A 10.9 kg battery pack lies on the floor of a UPS bay and is drawn out forwards by hand. This part is what the hand pulls.

- It fixes to the underside of the pack's plastic tray, in a recess 0.45 mm deep and 103 mm wide that runs 100 mm back from the front edge. It must not touch the bay floor.
- Two pockets at the front edge leave about 480 mm² of the recess without backing.
- It must give a hold for either hand, and fingers must get under it while the pack lies flat.
- Pull: 110 N forwards, possibly all on one hold.
- It may stand out up to 70 mm in front of the tray.
- 0 to 40 °C, used a few times in five years.
- 40,000 a year.

Pulling forwards along a flat underside loads a bonded film in shear, which adhesive bears well, so the part is one piece of PET film, 0.25 mm thick. With a 0.06 mm adhesive it lies 0.14 mm inside the recess.

The film is 102 mm wide and laps 100 mm under the tray. Less the pockets, about 9,700 mm² is bonded, and 110 N makes 0.011 MPa.

Two tongues, each 42 mm wide and 54 long with 18 mm between them, give the holds. One tongue alone sees 110 / (42 x 0.25) = 10.5 MPa. Corners and slot roots have 5 mm radii, because a sharp root would start a tear.

A steel-rule die cuts the outline. The tongues are then set 11° upward over a warm form, at a 10 mm radius, which lifts their tips about 10 mm for the fingers.

The part in FreeCAD (millimetres):

```python
"""Pull tab. The tray's front edge is at x = -160, and forwards is -x; z = 0 is the middle of the flat film's thickness."""

from math import cos, radians, sin, tan
import FreeCAD as App
import Part
from FreeCAD import Vector

LENGTH = 315
COVER_L = 310
FRONT_X = COVER_L / 2 - LENGTH
FILM_T = 0.25
FILM_BEND_X = FRONT_X - 1
FILM_BEND_R = 10
TONGUE_W, TONGUE_GAP, TONGUE_L, TONGUE_R, TONGUE_RISE = 42, 18, 54, 5, 11
FILM_LAP = 100
FILM_W = 2 * TONGUE_W + TONGUE_GAP
FILM = ((FRONT_X + FILM_LAP, 0), (FILM_BEND_X, 0),
        (FILM_BEND_X - TONGUE_L * cos(radians(TONGUE_RISE)), TONGUE_L * sin(radians(TONGUE_RISE))))


def prism(points, direction):
    """A closed polygon extruded along a vector."""
    return Part.Face(Part.makePolygon(points + points[:1])).extrude(direction)


def nearest_edge(shape, point):
    """The edge whose middle is nearest to a point."""
    return min(shape.Edges, key=lambda e: e.CenterOfMass.distanceToPoint(point))


def strip(middle, thickness, radius, width):
    """A strip bent along a middle line in the xz plane."""
    (back_x, _), (bend_x, _), (tip_x, tip_z) = middle
    half = thickness / 2
    miter = half * tan(radians(TONGUE_RISE / 2))
    dx, dz = half * sin(radians(TONGUE_RISE)), half * cos(radians(TONGUE_RISE))
    profile = [
        (back_x, -half), (back_x, half), (bend_x + miter, half),
        (tip_x + dx, tip_z + dz), (tip_x - dx, tip_z - dz), (bend_x - miter, -half),
    ]
    body = prism([Vector(x, -width / 2, z) for x, z in profile], Vector(0, width, 0))
    body = body.makeFillet(radius, [nearest_edge(body, Vector(bend_x + miter, 0, half))])
    return body.makeFillet(radius + thickness, [nearest_edge(body, Vector(bend_x - miter, 0, -half))])


def pull_tab_outline(tip_x):
    """One film with two tongues."""
    points = [
        (FILM[0][0], -FILM_W / 2), (FILM[0][0], FILM_W / 2),
        (tip_x, FILM_W / 2), (tip_x, TONGUE_GAP / 2),
        (FILM_BEND_X, TONGUE_GAP / 2), (FILM_BEND_X, -TONGUE_GAP / 2),
        (tip_x, -TONGUE_GAP / 2), (tip_x, -FILM_W / 2),
    ]
    body = prism([Vector(x, y, -TONGUE_L) for x, y in points], Vector(0, 0, 2 * TONGUE_L))
    return body.makeFillet(TONGUE_R, [e for e in body.Edges if e.BoundBox.ZLength > TONGUE_L])


outline = pull_tab_outline(FILM[-1][0] + FILM_T / 5)
tab = strip(FILM, FILM_T, FILM_BEND_R, FILM_W).common(outline)

result = tab
Part.show(result)
```
